Each driven wheel of a small robot hangs directly on its gearmotor's shaft, and this part holds the gearmotor to the hull's floor. Two per robot, ten a year; one design should serve left and right.

The floor is 5 mm plastic and can be drilled where you need it. The shaft's axis is 34 mm above the floor's top. The motor lies inboard, 37 mm in diameter and 72 mm long, its centre 7 mm below the shaft, with a 0.5 mm chamfer round its front edge. Its front face has a boss 12 mm across and 6 mm long round the shaft, and M3 threads 5 mm deep on a 31 mm circle about the motor's centre, including 60, 120, 240 and 300 degrees from horizontal. The hull's side wall is 8 mm outboard of that face.

The wheel pushes up with 110 N, 28 mm outboard of the motor's face. Stall torque is 3.3 N m. Indoor use.

An angle of sheet does this: a face for the motor and a foot under it. It is 4 mm aluminium 5052-H32, which bends without cracking at the 5 mm inner radius used here. It is laser-cut, bent once, then drilled and tapped in a jig so that the holes keep their height above the foot.

The wheel load bends the foot most at its first row of screws, 41 mm from the wheel's centre: 110 x 41 = 4.5 N m. The foot is 32 mm wide, 24 mm less the holes, so that is about 70 MPa, well within the alloy.

The face is a 42 mm disc round the motor, with a 12.3 mm hole that centres the boss and four 3.4 mm screw holes. With 4 mm of sheet and low M3 heads, more than 2 mm stays free to the side wall.

The foot runs 34 mm inboard, under the motor, where it needs no extra room. Its four M4 holes are tapped, because no nut could be reached there. The part is symmetrical, so turning it round serves the other side.

The model, in FreeCAD:

```python
"""Motor bracket."""

import math
import FreeCAD as App
import Part
from FreeCAD import Vector

CLEAR = {2: 2.3, 2.2: 2.5, 2.5: 2.8, 3: 3.4, 4: 4.5, 6: 6.6}  # clearance holes
SHEET = 5
FLOOR_Z = 23
FLOOR_TOP = FLOOR_Z + SHEET
WHEEL_D = 124
AXLE_Z = WHEEL_D / 2
MOTOR_OFFSET = 7
MOTOR_CIRCLE = 31
MOTOR_BOLTS = [(MOTOR_CIRCLE / 2 * math.cos(math.radians(a)), MOTOR_CIRCLE / 2 * math.sin(math.radians(a)) - MOTOR_OFFSET) for a in (60, 120, 240, 300)]
ANGLE_T, ANGLE_R = 4, 5  # sheet thickness and inner bend radius
MOTOR_BRACKET_HALF, MOTOR_FOOT = 16, 34
MOTOR_FOOT_BOLTS = [(x, y) for x in (-9, 9) for y in (-13, -27)]


def holes(d, z0, z1, points):
    return [Part.makeCylinder(d / 2, z1 - z0, Vector(x, y, z0)) for x, y in points]


def cross_holes(d, points, y0=-60, y1=60):
    """Holes along y at (x, z)."""
    return [Part.makeCylinder(d / 2, y1 - y0, Vector(x, y0, z), Vector(0, 1, 0)) for x, z in points]


MOTOR_BRACKET_AXLE = AXLE_Z - FLOOR_TOP


def motor_bracket_face():
    r = 42 / 2
    w = MOTOR_BRACKET_HALF
    zc = MOTOR_BRACKET_AXLE - MOTOR_OFFSET
    z = zc - math.sqrt(r**2 - w**2)
    left, right = Vector(-w, 0, z), Vector(w, 0, z)
    sides = Part.makePolygon([left, Vector(-w, 0, 0), Vector(w, 0, 0), right])
    top = Part.Arc(right, Vector(0, 0, zc + r), left).toShape()
    return Part.Face(Part.Wire(sides.Edges + [top]))


def angle_bracket(face, foot):
    """An L of sheet: its foot lies on z = 0 toward -y, its face rises from y = 0."""
    t, r = ANGLE_T, ANGLE_R
    c = math.sqrt(0.5)

    def bend(radius):
        """Quarter circle from the foot up to the face, about (-r, t + r)."""
        return Part.Arc(
            Vector(0, -r, t + r - radius),
            Vector(0, -r + radius * c, t + r - radius * c),
            Vector(0, -r + radius, t + r),
        ).toShape()

    upright = Part.makePolygon([Vector(0, t, t + r), Vector(0, t, 60), Vector(0, 0, 60), Vector(0, 0, t + r)])
    flat = Part.makePolygon([Vector(0, -r, t), Vector(0, -foot, t), Vector(0, -foot, 0), Vector(0, -r, 0)])
    section = Part.Face(Part.Wire([bend(r + t)] + upright.Edges + [bend(r)] + flat.Edges))
    section.translate(Vector(-100, 0, 0))
    sheet = section.extrude(Vector(200, 0, 0))
    outline = face.translated(Vector(0, -60, 0)).extrude(Vector(0, 120, 0))
    return sheet.common(outline)


bracket = angle_bracket(motor_bracket_face(), MOTOR_FOOT)
cutters = cross_holes(12.3, [(0, MOTOR_BRACKET_AXLE)])  # pilot for the gearbox's boss
cutters += cross_holes(CLEAR[3], [(x, MOTOR_BRACKET_AXLE + y) for x, y in MOTOR_BOLTS])
cutters += holes(4, 0, ANGLE_T, MOTOR_FOOT_BOLTS)

result = bracket.cut(cutters).removeSplitter()
Part.show(result)
```
